The floor of a pool robot comes off with its filter bag. Datum: floor level under the robot's centre; x forward, y sideways, z up.

- Chassis opening at z = 33: 243 x 377 mm, corner radius 10.6 mm, ends slightly bowed.
- The bag's rubber hem grips a frame 226 x 338 mm outside and 11 mm or more high. Chassis stops press on the hem from above.
- Two hoops of 5 mm tube hold the bag up, with feet at (±104, ±150) and M3 threads in their ends.
- Water enters at 17 m³/h, near the brushes at x = ±197. Rubber flaps, 34 x 232 mm, close the entries from inside; each is held by three 3.5 mm screws at x = ±105.5, y = 0 and ±95.
- Two catches pivot under the lid on 4.2 mm screws at (0, ±160).
- Water and dirt load it with 180 N as the robot is lifted out.
- Stay 15 mm off the floor.
- 6,000 a year.

The lid is a 3 mm plate, 242 x 376 mm, which leaves 0.6 mm all round in the opening. ABS is tough enough for a part that is taken off and dropped every day, and it moulds flat in this size.

Two inlet slots, 18 x 220 mm, lie at x = ±88, as near the brushes as the flaps allow. At 17 m³/h water enters them at 0.6 m/s. Each slot runs down in a spout to 20 mm above the floor, to draw from close to the dirt.

On top stands a rim 14 mm high for the bag's hem. It also stiffens the plate against the 180 N, together with five ribs along x and two along y, 9 mm high.

Four sockets, 20 mm tall, hold the hoops' feet upright, with holes for their M3 screws from below. Bosses for the flap screws hang under the plate, so the flaps lie flat on top. Two more bosses take the catches' pivot screws.

The model, in CadQuery:

```python
"""Bottom lid."""

import math
import cadquery as cq

QUADRANTS = [(1, 1), (-1, 1), (-1, -1), (1, -1)]
DRAFT = 1.0
FINE_DRAFT = 0.6
WALL, THIN_WALL = 3.0, 2.5
LEAD_IN = 0.5
PILOT = {3.5: 2.8, 4.2: 3.3}  # cored holes for thread-forming screws
CLEAR = {3: 3.4}
CHASSIS_BOTTOM, WAIST = 22, 88
WAIST_X, WAIST_BOW = 125, 1.5
WAIST_Y, WAIST_R, WAIST_WALL = 192, 14, 4
BOW_AT = 160  # the half width at which a bow is measured
LID_Z, LID_GAP, LID_HEM, LID_HEM_H, LID_ROOT_R = 33, 0.6, (113, 169), 14, 0.7
INLET_X = 88
INLET_SIZE = (18, 220)
FLAP_SCREW_X = 105.5
FLAP_SCREW_YS = (-95, 0, 95)
CATCH_Y = 160
HOOP_X = 104
HOOP_Y = 150
HOOP_D = 5
RIB_X, RIB_H = 45, 9


def lean(height, degrees=DRAFT):
    return abs(height) * math.tan(math.radians(degrees))


def drafted(half_x, half_y, r, z0, z1, draft=DRAFT, grow=0.0):
    """An oblong drawn from z0 to z1, narrowing by its draft."""

    def section(z, offset):
        sketch = cq.Sketch().rect(2 * (half_x + offset), 2 * (half_y + offset))
        if r:
            sketch = sketch.vertices().fillet(max(r + offset, 0.3)).reset()
        return sketch.moved(cq.Location(cq.Vector(0, 0, z)))

    return (
        cq.Workplane("XY")
        .placeSketch(section(z0, grow), section(z1, grow - lean(z1 - z0, draft)))
        .loft(ruled=True)
    )


def boss(d, z0, z1, draft=FINE_DRAFT):
    """A round of d at z0 that narrows toward z1."""
    way = cq.Vector(0, 0, math.copysign(1, z1 - z0))
    cone = cq.Solid.makeCone(d / 2, d / 2 - lean(z1 - z0, draft), abs(z1 - z0), cq.Vector(0, 0, z0), way)
    return cq.Workplane(obj=cone)


def pilot(screw, z0, z1):
    """The cored hole of a thread-forming screw that enters at z0."""
    return boss(PILOT[screw] + lean(z1 - z0, FINE_DRAFT), z0, z1)


def mouth(d, z, inward, size=LEAD_IN):
    """The lead-in of a bore d whose mouth lies at z."""
    return boss(d + 2 * size, z, z + math.copysign(size + 0.1, inward), 45)


def placed(tool, points):
    """Copies of a tool at the given points."""
    return cq.Workplane("XY").pushPoints(points).eachpoint(lambda loc: tool.val().moved(loc))


def make_plate():
    """The lid's plate: bowed ends, straight sides, round corners."""
    grow = lean(WAIST - LID_Z, FINE_DRAFT) - LID_GAP - WAIST_WALL
    x, y, r = WAIST_X + grow, WAIST_Y + grow, WAIST_R + grow
    big = BOW_AT ** 2 / (2 * WAIST_BOW)
    centre_x = x - big + math.sqrt((big - r) ** 2 - (y - r) ** 2)
    tangent = (y - r) * big / (big - r)
    end_x = x - big + math.sqrt(big ** 2 - tangent ** 2)
    mid_x, mid_y = centre_x + r * math.cos(0.9), y - r + r * math.sin(0.9)
    return (
        cq.Workplane("XY", origin=(0, 0, LID_Z))
        .moveTo(centre_x, -y)
        .threePointArc((mid_x, -mid_y), (end_x, -tangent))
        .threePointArc((x, 0), (end_x, tangent))
        .threePointArc((mid_x, mid_y), (centre_x, y))
        .lineTo(-centre_x, y)
        .threePointArc((-mid_x, mid_y), (-end_x, tangent))
        .threePointArc((-x, 0), (-end_x, -tangent))
        .threePointArc((-mid_x, -mid_y), (-centre_x, -y))
        .close()
        .extrude(WALL)
    )


def is_root(edge):
    """Whether an edge is a sharp inside corner of the hem, the ribs or the bosses."""
    top = LID_Z + WALL
    at, box = edge.Center(), edge.BoundingBox()
    x, y = abs(at.x), abs(at.y)
    if abs(at.z - top) < 0.1:  # on the plate, within its rim
        return x < 115 and y < 171
    if abs(at.z - LID_Z) < 0.1:  # flap screw bosses
        return 101 < x < 110 and y < 100
    if top < at.z < top + RIB_H + 0.1 and abs(x - RIB_X) < 2:  # rib crossings, and rib ends at the hem
        return box.zmax - box.zmin > RIB_H - 1 or 166 < y < 168
    return False


FLAP_SCREWS = [(s * FLAP_SCREW_X, y) for s in (1, -1) for y in FLAP_SCREW_YS]
HOOP_FEET = [(i * HOOP_X, j * HOOP_Y) for i, j in QUADRANTS]
INLETS = [(-INLET_X, 0), (INLET_X, 0)]
CATCHES = [(0, -CATCH_Y), (0, CATCH_Y)]


def make_bottom_lid():
    top = LID_Z + WALL
    inlet = (INLET_SIZE[0] / 2, INLET_SIZE[1] / 2, 3)

    # plate, hem, ribs and inlets
    hem = drafted(*LID_HEM, 1, top, top + LID_HEM_H, FINE_DRAFT, 0.1).cut(
        drafted(*LID_HEM, 3, top, top + LID_HEM_H, -FINE_DRAFT, -2.3)
    )
    lid = (
        make_plate()
        .union(hem)
        .union(placed(drafted(72, 1, 0, top, top + RIB_H), [(0, y) for y in (-120, -60, 0, 60, 120)]))
        .union(placed(drafted(1, LID_HEM[1] - 1, 0, top, top + RIB_H), [(-RIB_X, 0), (RIB_X, 0)]))
        .union(placed(drafted(*inlet, LID_Z, CHASSIS_BOTTOM - 2, grow=THIN_WALL), INLETS))
    )
    inlet_roots = cq.selectors.BoxSelector(
        (-102, -115, LID_Z - 0.1), (102, 115, LID_Z + 0.1), boundingbox=True
    )
    lid = lid.edges(inlet_roots).fillet(THIN_WALL / 2)

    # bosses
    lid = (
        lid.union(placed(boss(7.5, LID_Z, LID_Z - 8), FLAP_SCREWS))
        .union(placed(boss(HOOP_D + 5.5, top, top + 20), HOOP_FEET))
        .union(placed(boss(9, top, top + 13), CATCHES))
    )
    lid = lid.edges().filter(is_root).fillet(LID_ROOT_R)

    # openings and screw holes
    pin = cq.Workplane("XY", origin=(0, 0, LID_Z)).circle(CLEAR[3] / 2).extrude(WALL)
    return (
        lid.cut(placed(drafted(*inlet, top, CHASSIS_BOTTOM - 2, -DRAFT), INLETS))
        .cut(placed(pilot(3.5, top, LID_Z - 6), FLAP_SCREWS))
        .cut(placed(boss(HOOP_D + 0.2, top, top + 20, -FINE_DRAFT), HOOP_FEET))
        .cut(placed(mouth(HOOP_D + 0.6, top + 20, -1), HOOP_FEET))
        .cut(placed(pin, HOOP_FEET))
        .cut(placed(pilot(4.2, LID_Z, top + 11), CATCHES))
    )


result = make_bottom_lid()
```
